Between a robot joint's housing and its plastic lid, dust and splashes must be kept out (IP54).

- The housing's rim is a tube, 116 mm outside and 110 mm inside, cut by a plane at 23° to square. The sealing face is therefore flat and oval. Under its high end the housing's side port branches off, and the tube flares into it: about 60° to either side of the port, both edges of the face lie up to 1 mm further out than the tube's.
- The lid's rebate leaves a gap of 2.0 mm above that face and 0.1 to 0.5 mm beyond the tube's outside. Its wall ends 0.8 mm above the face, so it clears the flare too.
- Four M3 screws on fixed seats hold the lid. They set the gap and can't be drawn tighter to close a leak.
- The lid is moulded and may be a few tenths out of flat.
- The lid comes off for service and goes back on the same seal.
- Quantity: 9,000 a year, three to an arm.

The gap is fixed at 2 mm and the lid isn't quite flat, so the seal must be soft and take up tenths without pushing the lid off its seats. Solid rubber would press too hard. Closed-cell foam, 3 mm thick and squeezed by a third, follows the lid and doesn't soak up water.

A round tube cut at 23° gives an ellipse, longer by 1 / cos 23° = 1.086. The outside is therefore 125.6 × 115.6 mm and the inside 118.8 × 109.4 mm. That keeps the outer edge 0.2 mm inside the housing's, clear of the rebate wall, and covers 2.8 mm of the 3 mm rim, with 0.3 mm over on the inside. Where the rim flares toward the port, its inner edge is at a radius of 56.0 mm instead of 55, so the foam covers only 57.8 - 56.0 = 1.8 mm there. That is the seal's narrowest place, but the ring stays closed.

The flat shape is cut from sheet on a steel-rule die, a cheap tool that suits 9,000 a year. It has no holes, as the screws stand inside the ring.

The part in OpenSCAD (millimetres):

```openscad
// Large gasket.

$fn = 192;

r = 58;
WALL = 3;
RIM_SLOPE = 23;
GASKET = 3;

module gasket_oval(r) {
    scale([1 / cos(RIM_SLOPE), 1])
        circle(r);
}

module gasket() {
    linear_extrude(GASKET)
        difference() {
            gasket_oval(r - 0.2);
            gasket_oval(r - WALL - 0.3);
        }
}

gasket();
```
